Design the innermost layer of a small robot's electronics backpack. It carries a USB hub and the slack of 21 servo leads, and it braces the side walls. Datum: the centre of the pack, y toward the end where the leads enter.

- Side walls: inner faces at x = ±65, 150 mm long. Each has slots of 20.3 x 3.3 mm at y = ±45, with a 4-40 screw through the middle of each.
- Hub: 104 x 38 mm, 70 g, centred at y = -44.5, on a tape pad 60 mm wide and 38 mm high.
- Leads: a bundle 14 mm thick that enters at x = 18, turns round at y = 12 and below, and leaves at x = -18. It lies on the part.
- Lead clamp: one 4-40 screw at x = -31, y = 62.
- The robot's servos carry the pack, so weight matters.
- Indoors, 5 a year.

The layer is a shelf between two slotted walls. I make it of 3 mm acrylic, laser-cut, 130 x 150 mm.

Four tabs, 20 mm wide, enter the side walls. Each has a T-slot with its nut 4 mm in, so the screws pull the walls square against the plate's edges.

The hub's tape and the lead loop need solid plate under them, but the strips beside the loop carry nothing. Two windows of 20 x 70 mm there save about 10 g. They start at x = ±33, 8 mm outside the bundle, and end 8.5 mm short of the hub. Their corners have a 6 mm radius, since acrylic cracks from sharp ones. The thinnest place is 2.3 mm, between each window and the screw channel at y = 45.

A 3.2 mm hole takes the clamp's screw near the entry edge, so a pull on the leads stops there.

CAD program (CadQuery, mm):

```python
"""Pack back."""

import cadquery as cq

T, T_TOL = 3.0, 0.2  # acrylic sheet; each sheet is gauged, and only 2.8 to 3.2 is cut
TAB, TAB_OUT = 20, T - T_TOL - 0.1  # a tab ends under the face of the thinnest sheet, so that the washer bears on the plate
LEAD_IN = 0.5
POCKET_W, POCKET_L, RELIEF_R = 6.6, 2.8, 0.6  # holds the nut's flats; the face that the nut bears on ends in round reliefs
NUT_IN = 4  # from a tab's root to its nut
CHANNEL_W, CHANNEL_L = 3.2, 9.7  # ends 0.6 or more past its screw's tip
HOLE_4 = 3.2
PACK_W = 130
PACK_L = 150
PACK_TAB_Y = 45
PACK_WINDOW, PACK_WINDOW_X, PACK_WINDOW_Y = (20, 70), 43, 18  # they lighten the back plate, beside the leads' loop
CLIP_ARM = 13
CLIP_Y = 62
LOOP_R = 18
PACK_TABS = [t for y in (-PACK_TAB_Y, PACK_TAB_Y) for t in ((PACK_W / 2, y, 0), (-PACK_W / 2, y, 180))]


def about_x(*upper):
    """The points of an outline's upper half, from right to left, and their mirror images."""
    return [*upper, *((x, -y) for x, y in upper[::-1])]


def tabs(body, sites):
    """Tabs, each with the channel for its screw and the pocket for its nut."""
    tab = (
        cq.Workplane("XY")
        .polyline(about_x((TAB_OUT, TAB / 2 - LEAD_IN), (TAB_OUT - LEAD_IN, TAB / 2), (-TAB_OUT, TAB / 2)))
        .close()
        .extrude(T)
    )
    channel = (
        cq.Workplane("XY")
        .box(2 * T + CHANNEL_L, CHANNEL_W, T, centered=(False, True, False))
        .edges("|Z")
        .fillet(0.5)  # its round corners start no crack
        .translate((-CHANNEL_L, 0, 0))
    )
    pocket = cq.Workplane("XY").center(-NUT_IN - POCKET_L / 2, 0).rect(POCKET_L, POCKET_W).extrude(T)
    relief = (
        cq.Workplane("XY")
        .center(-NUT_IN - RELIEF_R, 0)
        .slot2D(POCKET_W + 2 * RELIEF_R, 2 * RELIEF_R, 90)
        .extrude(T)
    )
    for x, y, angle in sites:
        place = cq.Location((x, y, 0), (0, 0, 1), angle)
        body = body.union(cq.Workplane(obj=tab.val().moved(place)))
        for tool in (channel, pocket, relief):
            body = body.cut(cq.Workplane(obj=tool.val().moved(place)))
    return body


screws = [(-LOOP_R - CLIP_ARM, CLIP_Y)]
openings = [(s * PACK_WINDOW_X, PACK_WINDOW_Y) for s in (1, -1)]

plate = tabs(cq.Workplane("XY").box(PACK_W, PACK_L, T, centered=(True, True, False)), PACK_TABS)
plate = plate.cut(cq.Workplane("XY").pushPoints(screws).circle(HOLE_4 / 2).extrude(T))

window = cq.Workplane("XY").box(*PACK_WINDOW, T, centered=(True, True, False)).edges("|Z").fillet(6)
for x, y in openings:
    plate = plate.cut(window.translate((x, y, 0)))

result = plate
```
